- Job: a raised deck inside a parcel robot that holds the tray's hinge and rests above the electronics.
- Datum: centre of the deck's top, z up, y across.
- Below: a base plate 79 mm down, with M6 threads at x ±75 and ±130, y ±205.
- Two hinge posts at x ±140, y 175.6. Each has M6 screws 16 mm either side at y 179.6, and 5 mm dowels 16 mm either side at y 169.6. Both must share one hinge line.
- Two rest posts, M6, at x ±151, y −166.
- An aerial with an M8 thread at x −151, y 3.
- Keep open from above: x ±136, y −134 to 145, for changing the battery; also 14 mm wide slots at x ±80, out to y −149.5, for a driver to its strap screws. Air passes through the sides. Leads pass out under both ends, 18 mm or more below the deck's top.
- Room: a shell 14 mm above the deck.
- Load: 170 N down on all posts, or 290 N on the hinge posts.
- Dry hall; 150 a year.

The posts stand near the corners and the middle must stay open, so the deck is only a rim round a 276 x 335 mm window. I fold it from 3 mm steel: at the same thickness, aluminium would flex three times as much. Lips 16 mm deep stiffen the two ends, where the rim is 31 mm wide. The side walls stand at y ±192, so the hinge loads enter within 17 mm of a wall.

Each wall is cut away between x −60 and 60, leaving a 28 mm beam at the top, and each leg has a 55 x 36 mm window. Air passes there; the leads pass under the end lips, at least 2 mm clear. Feet 24 mm wide turn outward, where a driver reaches their screws.

Bending would shift holes cut beforehand, so the holes for all four posts are made afterwards in one jig. Of each dowel pair one hole is 5.02 mm and locates; the other is 5.2 mm and only stops rotation. The frame is powder coated with its seats masked.

The part in CadQuery (millimetres):

```python
"""Upper frame."""

import cadquery as cq

BOTH = (-1, 1)
FAR = 600  # longer than anything that is cut
CLEAR = {3: 3.2, 4: 4.5, 5: 5.5, 6: 6.6}
POST_X = 151
POST_Y = 166
AERIAL_XY = (-POST_X, 3)
TRAY_Z, REST_LEAN, TRAY_T = 257.5, 1.5, 4  # at rest the floor falls toward the closed side
TRAY_AT = cq.Location((0, 0, TRAY_Z), (1, 0, 0), REST_LEAN)
SLIP_FIT = 0.02
DOWEL_D = 5
DOWEL_FREE = 5.2  # of each pair of dowels one locates in a reamed hole; the other only clocks, in this wider one
BASE_Z = 86
BASE_T = 5
BASE_TOP = BASE_Z + BASE_T
FRAME_T, DECK_Z, DECK_X, FRAME_Y, FRAME_FOOT, FRAME_LIP, LIP_Y = 3, 170, 163, 192, 24, 16, 178
FOOT_X, DECK_WINDOW_X, DECK_WINDOW_Y, WALL_WINDOW, WALL_WINDOW_X, WALL_BEAM = (60, 145), 138, (-175, 160), (55, 36), 106, 28
FRAME_SCREWS = [(a * x, b * (FRAME_Y + 13)) for a in BOTH for b in BOTH for x in (75, 130)]
CRADLE_T = 3
HINGE_X = 140
HINGE_Y = 175
CLEVIS_H = 20
HINGE_SCREWS, HINGE_DOWELS = ([(way * 16, y) for way in BOTH] for y in (4, -6))
CRADLE_AT = TRAY_AT * cq.Location((0, 0, -TRAY_T))
HINGE = (CRADLE_AT * cq.Location((0, HINGE_Y, -CRADLE_T - CLEVIS_H))).toTuple()[0]
HINGE_SPOTS = [(way * HINGE_X, HINGE[1]) for way in BOTH]


def moved(spots, dx, dy):
    return [(x + dx, y + dy) for x, y in spots]


POST_SCREWS, POST_DOWELS = ([spot for at in HINGE_SPOTS for spot in moved(spots, *at)] for spots in (HINGE_SCREWS, HINGE_DOWELS))

high = DECK_Z - BASE_TOP
r_in, r_out = FRAME_T, 2 * FRAME_T  # inside and outside of every bend

# deck, walls and feet
side = (
    cq.Workplane("YZ")
    .moveTo(0, 0)
    .lineTo(FRAME_Y - r_out, 0)
    .tangentArcPoint((r_out, -r_out))
    .lineTo(FRAME_Y, FRAME_T + r_in - high)
    .tangentArcPoint((r_in, -r_in))
    .lineTo(FRAME_Y + FRAME_FOOT, FRAME_T - high)
    .lineTo(FRAME_Y + FRAME_FOOT, -high)
    .lineTo(FRAME_Y - FRAME_T + r_out, -high)
    .tangentArcPoint((-r_out, r_out))
    .lineTo(FRAME_Y - FRAME_T, -FRAME_T - r_in)
    .tangentArcPoint((-r_in, r_in))
    .lineTo(0, -FRAME_T)
    .mirrorY()
    .extrude(DECK_X, both=True)
)

# deck and lips
lip_x = DECK_X + 2 * FRAME_T
lip = (
    cq.Workplane("XZ")
    .moveTo(0, 0)
    .lineTo(lip_x - r_out, 0)
    .tangentArcPoint((r_out, -r_out))
    .lineTo(lip_x, -FRAME_LIP)
    .lineTo(lip_x - FRAME_T, -FRAME_LIP)
    .lineTo(lip_x - FRAME_T, -FRAME_T - r_in)
    .tangentArcPoint((-r_in, r_in))
    .lineTo(0, -FRAME_T)
    .mirrorY()
    .extrude(LIP_Y, both=True)
)

# openings in the walls
arch = (
    cq.Workplane("XY")
    .box(2 * FOOT_X[0], FAR, 2 * (high - WALL_BEAM))
    .edges("|Y")
    .fillet(12)
    .translate((0, 0, -high))
)
wall_windows = (
    cq.Workplane("XZ")
    .pushPoints([(way * WALL_WINDOW_X, -high / 2) for way in BOTH])
    .rect(*WALL_WINDOW)
    .extrude(FAR, both=True)
    .edges("|Y")
    .fillet(10)
)
corner = (
    cq.Workplane("XZ")
    .polyline([(FOOT_X[1], -high), (DECK_X, -high), (DECK_X, -FRAME_LIP - 5), (FOOT_X[1], 10 - high)])
    .close()
    .extrude(FAR, both=True)
)

deck_window = (
    cq.Workplane("XY")
    .center(0, sum(DECK_WINDOW_Y) / 2)
    .rect(2 * DECK_WINDOW_X, DECK_WINDOW_Y[1] - DECK_WINDOW_Y[0])
    .extrude(-FRAME_T)
    .edges("|Z")
    .fillet(15)
)

frame = side.union(lip).cut(arch).cut(wall_windows).cut(corner).cut(corner.mirror("YZ")).cut(deck_window)

for d, spots in (
    (CLEAR[6], [(way * POST_X, -POST_Y) for way in BOTH] + POST_SCREWS),
    (DOWEL_D + SLIP_FIT, POST_DOWELS[::2]),
    (DOWEL_FREE, POST_DOWELS[1::2]),
    (8.5, [AERIAL_XY]),
):
    frame = frame.cut(cq.Workplane("XY").pushPoints(spots).circle(d / 2).extrude(-FRAME_T))

foot_holes = (
    cq.Workplane("XY", origin=(0, 0, -high))
    .pushPoints(FRAME_SCREWS)
    .circle((CLEAR[6] + 0.4) / 2)
    .extrude(FRAME_T)
)

result = frame.cut(foot_holes)
```
